- Job: the long base on a roll former's deck that lifts two rows of roll stands 80 mm clear of it.
- Datum: saw end, centreline, deck face. Length between its end plates: 5,894 mm.
- Stands: rows 225 mm apart, each plate 25 mm thick, on 10 mm strips welded to the top. There are 20 stations at 285.75 mm, the first at 327 mm. Each stand has two M12 screws, 93 mm either side of its station.
- Worst stand: 11 kN down over a 220 mm foot; up to 7 kN pull on one screw.
- Lifting: M24 eye bolts on the centreline at 472 and 4,472 mm, with bosses below.
- Chain guard: pairs of M10 screws 56 mm apart, 40 mm above the deck, on the chain side at 158, 1,582.5, 3,007, 4,431.5 and 5,856 mm.
- One M5 cable clip on that side, near the saw end.
- Indoors. 20 a year.

A solid bar of this size would weigh over 900 kg. A 250 × 80 × 10 mm channel with its toes on the deck weighs about 180 kg and still puts steel where the load is. Each flange stands under the outer 10 mm of a row of stands, so 11 kN over 220 × 10 mm is only 5 MPa. The plates' middle lies 7.5 mm inside the flange's, and bending from that adds about 23 MPa. The sum of 28 MPa is still far below the 235 MPa at which S235 yields.

The web and the strip above it give the M12 screws 20 mm of thread together, ample for 7 kN. The guard's M10 screws go into the 10 mm flange.

I take S235 because the bar is welded to deck, strips and end plates. No stock channel has these square corners and 10 mm walls: rolled ones have thicker flanges, and bent ones have round corners that would leave the strips' outer edges hollow. So it is welded from three flats sawn to length, one of 250 × 10 mm and two of 70 × 10 mm, and all threads are cut after welding. If the 80 stand holes were tapped first, weld shrinkage over nearly 6 m would pull them off their stations.

The part in build123d (millimetres):

```python
"""Riser. Height 0 is the top of its web, so the deck lies at -80; y runs from its saw end."""

from build123d import *

END_T = 8
RISER_X, RISER_Y, RISER_H, RISER_WALL = (130, 380), (1750, 7660), 80, 10
LIFT_Y = (2230, 6230)
LIFT_THREAD = 24
STATIONS, PITCH, LAST_Y = 20, 285.75, 2085  # the pitch is 11.25 links of chain 16B; a tensioner takes up each chain's spare half link
PASSES = range(1, STATIONS + 1)
PASS_Y = {n: LAST_Y + (STATIONS - n) * PITCH for n in PASSES}
STAND_T = 25
STAND_SCREW_Y = 93
TUBE = 32
GUARD_BAYS = 4
GUARD_Y = (1900, 7630)
GUARD_SPAN = GUARD_Y[1] - GUARD_Y[0] - 2 * TUBE
BAY = (GUARD_SPAN + TUBE) / GUARD_BAYS
FRAME_Y = [GUARD_Y[0] + TUBE / 2 + BAY * k for k in range(GUARD_BAYS + 1)]
GUARD_SCREWS_Y, GUARD_SCREW_Z = (-28, 28), 40
SADDLE_SCREW_X = 18
RISER_SADDLE = Pos(RISER_X[1], 1797, 45) * Rot(-13, 0, 0) * Rot(0, -90, 0)
COARSE = {3: 0.5, 4: 0.7, 5: 0.8, 6: 1, 8: 1.25, 10: 1.5, 12: 1.75, 16: 2, 20: 2.5, 24: 3}
X, Y, Z = Vector(1, 0, 0), Vector(0, 1, 0), Vector(0, 0, 1)
CUT = Mode.SUBTRACT
BASE = (Align.CENTER, Align.CENTER, Align.MIN)


def both(size):
    return (-size / 2, size / 2)


def mirrored(half):
    """A whole outline from its right half."""
    return [*half, *((-p[0], *p[1:]) for p in reversed(half))]


def boss(starts, way, d, length, mode=Mode.ADD):
    with Locations(*[Plane(p, z_dir=way) for p in starts]):
        Cylinder(d / 2, length, align=BASE, mode=mode)


def drill(starts, way, d, depth, counterbore=None, pointed=False):
    boss(starts, way, d, depth, CUT)
    if counterbore:
        boss(starts, way, *counterbore, CUT)
    if pointed:  # a drill point of 140 degrees
        with Locations(*[Plane(Vector(p) + way * depth, z_dir=way) for p in starts]):
            Cone(d / 2, 0, 0.18 * d, align=BASE, mode=CUT)


def core_size(d, pitch=None):
    return round(d - (pitch or COARSE[d]), 1)


def tap_blind(starts, way, d, depth, pitch=None, pointed=False):
    """A blind thread; its core is drilled three pitches deeper."""
    drill(starts, way, core_size(d, pitch), depth + 3 * (pitch or COARSE[d]), (d, depth), pointed)


def saddle_holes(places, wall=None):
    """The thread for each saddle's screw, through a wall or blind."""
    for place in places:
        seat = Plane(place * Pos(SADDLE_SCREW_X, 0, 0))
        if wall:
            drill([seat.origin], seat.z_dir, 5, wall)
        else:
            tap_blind([seat.origin], seat.z_dir, 5, 10)


def sketch_of(points, plane):
    """A closed outline. (u, v) is a corner, (u, v, r) a rounded one, (u, v, "arc") a point on an arc between its neighbours."""
    with BuildSketch(plane) as sketch:
        with BuildLine():
            for k, p in enumerate(points):
                q, after = points[(k + 1) % len(points)], points[(k + 2) % len(points)]
                if q[-1] == "arc":
                    ThreePointArc(p[:2], q[:2], after[:2])
                elif p[-1] != "arc":
                    Line(p[:2], q[:2])
        make_face()
        for p in points:
            if len(p) == 3 and p[2] != "arc":
                fillet(sketch.vertices().sort_by_distance(p[:2])[0], p[2])
    return sketch.sketch


def across(way, start):
    """The sketch plane square to an axis: (y, z) across X, (x, z) across Y, (x, y) across Z."""
    return Plane.YZ.offset(start) if way == X else Plane.XZ.offset(-start) if way == Y else Plane.XY.offset(start)


def prism(points, way, span, mode=Mode.ADD):
    extrude(sketch_of(points, across(way, span[0])), amount=span[1] - span[0], dir=way, mode=mode)


def channel(w, h, wall, way, span):
    """A channel with its web on top, at height 0."""
    prism(mirrored([(w / 2, 0), (w / 2, -h), (w / 2 - wall, -h), (w / 2 - wall, -wall)]), way, span)


def stand_screws_y():
    return [y + s * STAND_SCREW_Y for y in PASS_Y.values() for s in (-1, 1)]


width, start = RISER_X[1] - RISER_X[0], RISER_Y[0] + END_T
with BuildPart() as riser:
    channel(width, RISER_H, RISER_WALL, Y, (0, RISER_Y[1] - END_T - start))
    tap_blind([(x, y - start, 0) for x in both(width - STAND_T) for y in stand_screws_y()], -Z, 12, RISER_WALL + 4)  # tapped with the strips
    drill([(0, y - start, 0) for y in LIFT_Y], -Z, LIFT_THREAD, RISER_WALL)
    drill([(width / 2, y + v - start, GUARD_SCREW_Z - RISER_H) for y in FRAME_Y for v in GUARD_SCREWS_Y], -X, 10, RISER_WALL)
    saddle_holes([Pos(-sum(RISER_X) / 2, -start, -RISER_H) * RISER_SADDLE], RISER_WALL)

result = riser.part
```
